A small quadrotor is docked by pushing this part into a tube by hand. It then carries all of the vehicle's lift and roll torque.

Datum: the tube's mouth, on its axis; depth runs inward.
- Bushes, 16 mm bore: depth 9 to 81 and 88 to 108 mm. Nothing may reach past 115.
- The tube's end face, flat from 21 to 24 mm in diameter, sets the depth.
- Jaw from above: 4 mm thick, centred at depth 83.85, its edge 5.7 mm above the axis. Insertion must lift it.
- A slot across the mouth takes a 4 x 24 mm upright pin at depth 5.6, 1.5 mm to the right of the axis, looking into the mouth.
- A sensor looks at the flank at depth 98, from 8.2 mm off the axis.
- The vehicle's bracket begins 27 mm outside the mouth: a 14 mm seat, 2.2 mm deep, and M4 screws reaching 8 mm, 12 mm to each side and 3 mm up.
- Lift: 58 N, 197 mm outside the mouth.
- Four a year.

Sliding fit, depth stop and bracket seat share one axis, so the probe is turned from 6061-T6 bar and then milled and drilled. The shank is 15.9 mm, for 0.1 mm of play in the bushes.

An 8 mm long cone, starting at 8 mm diameter, finds the bore and lifts the jaw. The notch behind it is 4.9 mm wide and cut only across the top, so the underside that slides on the bushes stays whole.

At the mouth the shank steps up to 26 mm, which is the depth stop. It then flares to 36 mm to hold the two M4 threads. A 13.95 mm spigot centres the bracket.

A 10 mm bore from the bracket end saves 20 g. The weakest section is at the pin hole: 58 N x 203 mm = 11.8 N m gives about 55 MPa, against a yield near 250. The pin hole is 0.025 mm under size for a press fit.

The model, in CadQuery:

```python
"""Probe."""

import cadquery as cq

CAGE_X = 581
PLY = 6
BARREL_X = CAGE_X + PLY + 1
BARREL_L = 120
BARREL_END = BARREL_X + BARREL_L
KEY_D = 4
KEY_TIGHT = 0.025
KEY_Y = 1.5
KEY_SLOT = (4.1, 8, 4.5)
EDGE = 0.5                                                              # lead-in chamfers
SLIT_X = 622
SLIT_W = 4.3
JAW_X = SLIT_X + SLIT_W / 2
PROBE_D, PROBE_TIP_X, PROBE_TIP_D, PROBE_CONE = 15.9, 594, 8, 8
NOTCH_Z, NOTCH_W, PROBE_HOLLOW, PROBE_THREAD = 5.5, 4.9, (10, 97), 10
BOSS_D, BOSS_NECK, BOSS_CONE, BRACKET_X = 36, 26, 10, 735
SPIGOT_D = 13.95
SPIGOT_L = 2
KEY_X = BARREL_END - KEY_SLOT[1] + KEY_D / 2 + 0.4
BOSS_SCREW_Y = 12
BOSS_SCREW_Z = 3
PROBE_L = BRACKET_X - PROBE_TIP_X
BOSS_SCREWS = [(BOSS_SCREW_Y, BOSS_SCREW_Z), (-BOSS_SCREW_Y, BOSS_SCREW_Z)]


def make_probe():
    """Along X from its tip: cone, latch notch, key pin hole, the boss that is the depth stop, and the bracket's spigot.
    The notch crosses the top only, so the underside that bears on the bushes is unbroken."""
    boss, r, end = BARREL_END - PROBE_TIP_X, PROBE_D / 2, PROBE_L + SPIGOT_L
    probe = (
        cq.Workplane("XY")
        .polyline([(0, 0), (0, PROBE_TIP_D / 2), (PROBE_CONE, r), (boss, r), (boss, BOSS_NECK / 2), (boss + BOSS_CONE, BOSS_D / 2), (PROBE_L, BOSS_D / 2),
                   (PROBE_L, SPIGOT_D / 2), (end - EDGE, SPIGOT_D / 2), (end, SPIGOT_D / 2 - EDGE), (end, 0)])
        .close()
        .revolve(360, (0, 0, 0), (1, 0, 0))
    )
    notch = (
        cq.Workplane("XY", origin=(JAW_X - PROBE_TIP_X, 0, NOTCH_Z))
        .box(NOTCH_W, PROBE_D, PROBE_D, centered=(True, True, False))
    )
    key_hole = (
        cq.Workplane("XY", origin=(KEY_X - PROBE_TIP_X, KEY_Y, 0))
        .circle((KEY_D - KEY_TIGHT) / 2)
        .extrude(PROBE_D, both=True)
    )
    hollow = cq.Workplane("YZ", origin=(end, 0, 0)).circle(PROBE_HOLLOW[0] / 2).extrude(-PROBE_HOLLOW[1])
    screws = cq.Workplane("YZ", origin=(PROBE_L, 0, 0)).pushPoints(BOSS_SCREWS)
    threads = screws.circle(4 / 2).extrude(-PROBE_THREAD)
    pilots = (
        cq.Workplane("YZ", origin=(PROBE_L, 0, 0))
        .pushPoints(BOSS_SCREWS)
        .circle(3.3 / 2)
        .extrude(-(PROBE_THREAD + 2.5))
    )
    return probe.cut(notch).cut(key_hole).cut(hollow).cut(threads).cut(pilots)


result = make_probe()
```
